The last gear of a small toy gearbox drives a six-pointed shaft, 5.75 mm over its points, that enters from the front as far as z 13.4. The shaft's section is a star of 6.5 mm over its points and 3.9 mm across its hollows, cut down to a 5.75 mm circle. Measured from the mounting face, the box's walls lie at z 0 to 1.6 and 14.6 to 16.2, each with an 8.2 mm hole on the axis. A PA6 pinion drives it at 3.9 to 1. That pinion has 10 teeth of module 0.5 with a profile shift of +0.3, stands 12.25 mm away and has its teeth from z 3.1 to 6.7. A 14.7 mm wheel on the same axle follows, up to z 9.7. The side walls leave a radius of 11.2 mm. Torque peaks at 0.09 N m at 366 rpm or less, without added grease. Make 20,000 a year.

A ratio of 3.9 on a 10-tooth pinion means 39 teeth. A profile shift of -0.3 balances the pinion's +0.3 and keeps the centre distance at the standard 12.25 mm. The tip diameter is 20.2 mm.

The teeth are 2.9 mm wide and lie within the pinion's. At 0.09 N m they carry 90 / 9.75 = 9.2 N, or about 18 MPa at the root with a form factor of 0.35. Moulded acetal bears that, and it runs better against a PA6 pinion than PA6 would.

The gear is its own bearing, with 8 mm journals in both walls and 0.2 mm of end play at each side. The collar between them is 9.2 mm across, because the neighbouring wheel passes 4.9 mm from the axis. That leaves 0.3 mm.

The star bore grips the shaft at and just behind the teeth and is drafted towards both ends.

CAD program (CadQuery, mm):

```python
"""Output gear."""

from math import acos, atan2, cos, degrees, pi, radians, sin, tan
import cadquery as cq

PEG_LENGTH = 3.1
LEAD_IN = 0.4
DRAFT = 1
STAR_ROOT, STAR_APEX, SHAFT_D = 1.95, 3.25, 5.75
STAR_GRIP, STAR_SLIP, STAR_PLAY = 0.03, 0.03, 0.04  # a side: at the bore's two points on x, at the other four, at the flanks
END_PLAY = 0.2
MODULE, SHIFT, BACKLASH = 0.5, 0.3, 0.08
OUTPUT_TEETH = 39
CASE_WALL = 1.6
CASE_DEPTH = 14.6
FACE_WIDTH = 3
GEAR_GAP = 0.5
JOURNAL_D, COLLAR_D = 8, 9.2
MOTOR_Z = CASE_DEPTH + CASE_WALL
OUTPUT_Z = 2 * CASE_WALL


def polar(radius, angle):
    return radius * cos(radians(angle)), radius * sin(radians(angle))


def turned(*profile):
    """A solid of revolution about z, from (radius, z) corners."""
    return cq.Workplane("XZ").polyline(profile).close().revolve(360, (0, 0, 0), (0, 1, 0))


def star(z, slip=0.0, play=0.0, grip=0.0, grow=0.0):
    """The shafts' six-point section at the height z, grown all round by grow; with slip at the points, play at the flanks and grip at the two points on x, a bore for it."""
    root, apex = STAR_ROOT + play, STAR_APEX + 2 * play
    # direction of a flank's normal from its point, and the flank's distance from the axis
    normal = atan2(apex - root * cos(radians(30)), root * sin(radians(30)))
    flank = apex * cos(normal) + grow
    valley = flank / cos(normal - radians(30))
    section = cq.Workplane("XY", origin=(0, 0, z)).moveTo(*polar(valley, -30))
    for k in range(6):
        point = SHAFT_D / 2 + grow + (-grip if grip and k % 3 == 0 else slip)
        half = degrees(normal - acos(flank / point))
        section = (
            section.lineTo(*polar(point, 60 * k - half))
            .threePointArc(polar(point, 60 * k), polar(point, 60 * k + half))
            .lineTo(*polar(valley, 60 * k + 30))
        )
    return section.close()


def star_bore(start, end, seat):
    """The star bore, with a lead-in at both ends. It grips round the height seat and is drafted beyond."""
    low, high = max(start, seat - PEG_LENGTH), min(end, seat + PEG_LENGTH)
    bore = star(low, STAR_SLIP, STAR_PLAY, STAR_GRIP).extrude(high - low)
    for root, tip in ((low, start), (high, end)):
        grow = abs(tip - root) * tan(radians(DRAFT / 2))
        inner = star(root, STAR_SLIP + 0.02, STAR_PLAY + 0.02).val()
        outer = star(tip, STAR_SLIP + 0.02, STAR_PLAY + 0.02, grow=grow).val()
        bore = bore.union(cq.Workplane(obj=cq.Solid.makeLoft([inner, outer])))
    for z, way in ((start, 1), (end, -1)):
        bore = bore.union(turned((0, z), (STAR_ROOT + LEAD_IN, z), (0, z + way * (STAR_ROOT + LEAD_IN))))
    return bore


def teeth(z, count, shift):
    """Outline of involute teeth at 20 degrees, one of them on +x, at the height z."""
    pitch, pressure = MODULE * count / 2, radians(20)
    base, tip, root = pitch * cos(pressure), pitch + MODULE * (1 + shift), pitch - MODULE * (1.25 - shift)
    involute = lambda angle: tan(angle) - angle
    thick = (pi * MODULE / 2 + 2 * shift * MODULE * tan(pressure) - BACKLASH / 2) / (2 * pitch)
    wide = lambda r: degrees(thick + involute(pressure) - involute(acos(min(base / r, 1))))
    middle = (2 * base + tip) / 3
    outline = cq.Workplane("XY", origin=(0, 0, z)).moveTo(*polar(base, -wide(base)))
    for k in range(count):
        a, b = 360 * k / count, 360 * (k + 1) / count
        floor = 0.3 * (b - a - 2 * wide(base))
        outline = (
            outline.threePointArc(polar(middle, a - wide(middle)), polar(tip, a - wide(tip)))
            .lineTo(*polar(tip, a + wide(tip)))
            .threePointArc(polar(middle, a + wide(middle)), polar(base, a + wide(base)))
            .lineTo(*polar(root, (a + b) / 2 - floor))
            .lineTo(*polar(root, (a + b) / 2 + floor))
            .lineTo(*polar(base, b - wide(base)))
        )
    return outline.close()


low, high, end = CASE_WALL + END_PLAY, CASE_DEPTH - END_PLAY, MOTOR_Z - GEAR_GAP
j, c = JOURNAL_D / 2, COLLAR_D / 2
shaft = turned(
    (0, 0.2), (j - 0.3, 0.2), (j, 0.5), (j, low), (c, low), (c, OUTPUT_Z + FACE_WIDTH - 0.1),
    (c - 0.08, high), (j, high), (j, end - 0.3), (j - 0.3, end), (0, end),
)

result = (
    teeth(OUTPUT_Z, OUTPUT_TEETH, -SHIFT)
    .extrude(FACE_WIDTH - 0.1)
    .union(shaft)
    .cut(star_bore(0.2, end, OUTPUT_Z + FACE_WIDTH))
)
```
